Tie the foremost rib of a large animatronic figure's torso to the two main tubes of its frame. The rib is an upright oval ring of 10 mm steel rod. Its middle line has a radius of 283 mm above and below, joined by 220 mm straight sides. Taking the ring's centre as datum, the undersides of the two 40 mm square tubes lie 158 mm below it, and the tubes' middles 215 mm to left and right. The tie passes just behind the ring. A second level rod, its middle 225 mm above the centre, ties the ring to the frame's upper tube. The lower tie must hold both flanks of the ring against a sideways push of 250 N, inside a foam body. 120 are needed a year.

One straight rod under both tubes reaches both flanks of the ring. It also sets the ring level and central during welding, which two separate stubs wouldn't do. It is sawn from S235 bar, with no bend and no hole.

I take 10 mm, the ring's own rod size. The push of 250 N along it gives only 3 MPa, but it meets the ring between this tie and the upper one, 163 + 225 = 388 mm apart, and so bends the rod's free ends too. Taking the ring as held stiffly here and hinged above, the moment is at most 0.192 × 250 × 388 = 18,600 N mm. On a section modulus of π × 10³ / 32 = 98 mm³ that is 190 MPa. S235 yields at 235 MPa, so 10 mm holds, but an 8 mm rod, at 370 MPa, wouldn't.

The length comes from the ring. The rod's middle lies 5 mm under the tubes, 163 mm below the centre, which is 53 mm below the end of the straight sides. The ring's middle line is 2 × √(283² − 53²) = 556 mm wide there. I add 1 mm at each end, so the rod is 558 mm long and crosses the middle of the ring's rod, where the two touch and are welded. Only about 43 mm stands free beyond each tube.

The model, in OpenSCAD:

```openscad
// Torso stay 1, the tie under the two tubes.
//
// It is drawn upright, with the middle of one end at the origin. In the figure it lies level, from flank to flank of the ring.

$fn = 96;

torso_room = [-620, 288, 1380, 220];  // y, radius, middle and straight side
cage = [10, 10];  // rod of hoops and stays
truss_tube = [40, 2.5];
deck_z = 1262;

truss_z = deck_z - truss_tube[0] / 2;

// Radius of the middle line of a hoop that lies against the foam.
radius = torso_room[1] - cage[0] / 2;
middle = torso_room[2];
straight = torso_room[3];

// Height and length of the level rod that ties a hoop to the frame.
stay_z = truss_z - (truss_tube[0] + cage[1]) / 2;
stay_length = round(2 * sqrt(pow(radius, 2) - pow(max(abs(stay_z - middle) - straight / 2, 0), 2))) + 2;

module rod(d, length) {
    cylinder(d = d, h = length);
}

rod(cage[1], stay_length);
```
